Each pole of a 250 A breaker needs a conductor from its line terminal to its fixed contact, shaped so that a 25 kA fault throws the contact arm open and drives the arc into steel plates. Measured from the breaker's middle (y, toward the line end) and back (z), a cable lug is bolted down with M8 at y 72, z 25, and a 6 x 8 mm contact tip sits at y 40 with its underside at z 20, pressed down with 19 N by an arm that runs back toward y 0. The plates lie at y 35 to 53, above z 25, between linings 21 mm apart; the chamber's floor is at z 5, with 4.4 mm screw holes 5 mm either side of the centreline at y 41, and two bosses at y 54 to 62 leave 18.7 mm between them; 6,000 a year are needed.

The fault current itself has to open the contacts, so the strap doesn't go straight to the tip. From the terminal it runs along the floor to y 30.5, turns up and comes back under the arm. In that upper leg the current flows opposite to the current in the arm, and the two repel. The leg runs on past the tip to y 50, which gives the arc a runner under the plates.

It is copper strip, 20 x 3 mm, narrowed to 18 mm where it rises between the bosses. They then hold it against the terminal bolt's torque with 0.35 mm of play a side. The neck carries 250 / 54 = 4.6 A/mm². Beside the two M4 threads in the floor leg it is 250 / 36 = 6.9 A/mm², but only over 4 mm.

The contact force bends the upper leg by 19 x 9.5 N·mm, about 6 MPa.

A progressive die makes the four bends, each with an inside radius equal to the thickness. The strap is then drilled, tapped and silver plated.

The part in OpenSCAD (millimetres):

```openscad
// Line strap. It turns back under the contact arm, so that a fault's current blows the arm open and drives the arc along its free end into the grids.

$fn = 96;
eps = 0.01;

SIDES = [-1, 1];
INSULATOR_H = 25;
MAIN_L = 165;
TERMINAL_Y = 72;
PAD_Z = INSULATOR_H;  // top of the terminal pad, as high as the insulators under the panelboard's busbars
MAIN_FLOOR = 5;
STRAP_W = 18;
LINE_STRAP_W = 20;
LINE_STRAP_T = 3;
PAD_HOLE = 8.4;
STRAP_THREAD = 4;
LINE_RISER = 59;
LINE_LOOP = 30.5;
RUNNER_END = 50;
RUNNER_Z = 20;
LINE_NECK_SPAN = [53, 64.5];
STRAP_SCREW_Y = 41;
LINE_SCREW_X = 5;
LINE_SCREWS = [for (s = SIDES) [s * LINE_SCREW_X, STRAP_SCREW_Y]];

function polar(r, angle) = r * [cos(angle), sin(angle)];

function heading(v) = atan2(v.y, v.x);

// One side of a folded sheet: side is 1 for the left of the path, -1 for the right.
function folded_side(path, t, r, side) =
    let (
        last = len(path) - 1,
        ways = [for (k = [0 : last - 1]) heading(path[k + 1] - path[k])],
        middle_r = r + t / 2
    )
    [
        path[0] + polar(t / 2, ways[0] + side * 90),
        for (k = [1 : last - 1])
            let (
                before = ways[k - 1],
                bend = (ways[k] - before + 540) % 360 - 180,
                turn = sign(bend),
                centre = path[k] - polar(middle_r * tan(abs(bend) / 2), before)
                    + polar(middle_r, before + turn * 90),
                steps = ceil($fn * abs(bend) / 360)
            )
            for (i = [0 : steps])
                centre + polar(middle_r - turn * side * t / 2, before + bend * i / steps - turn * 90),
        path[last] + polar(t / 2, ways[last - 1] + side * 90)
    ];

// The section of a sheet t thick whose middle follows the path, with inside radius r at each bend.
module folded(path, t, r) {
    left = folded_side(path, t, r, 1);
    right = folded_side(path, t, r, -1);
    polygon(concat(right, [for (i = [len(left) - 1 : -1 : 0]) left[i]]));
}

function strap_path(toe, riser, t) =
    let (low = MAIN_FLOOR + t / 2, high = PAD_Z - t / 2)
    [[toe, low], [riser, low], [riser, high], [sign(riser) * (MAIN_L / 2 - 1), high]];

// A conductor from the chamber's floor up to a terminal pad, for an M8 lug.
module strap(path, width, t, neck, span, screws) {
    difference() {
        rotate([90, 0, 90])
            linear_extrude(width, center = true)
                folded(path, t, t);

        for (s = SIDES)
            translate([s > 0 ? neck / 2 : -width, span[0], -eps])
                cube([width - neck / 2, span[1] - span[0], PAD_Z + 2 * eps]);

        for (p = screws)
            translate([p.x, p.y, MAIN_FLOOR - eps])
                cylinder(d = STRAP_THREAD, h = t + 2 * eps);

        translate([0, sign(span[0]) * TERMINAL_Y, -eps])
            cylinder(d = PAD_HOLE, h = PAD_Z + 2 * eps);
    }
}

loop = [for (y = [RUNNER_END, LINE_LOOP]) [y, RUNNER_Z - LINE_STRAP_T / 2]];

strap(
    concat(loop, strap_path(LINE_LOOP, LINE_RISER, LINE_STRAP_T)),
    LINE_STRAP_W, LINE_STRAP_T, STRAP_W, LINE_NECK_SPAN, LINE_SCREWS
);
```
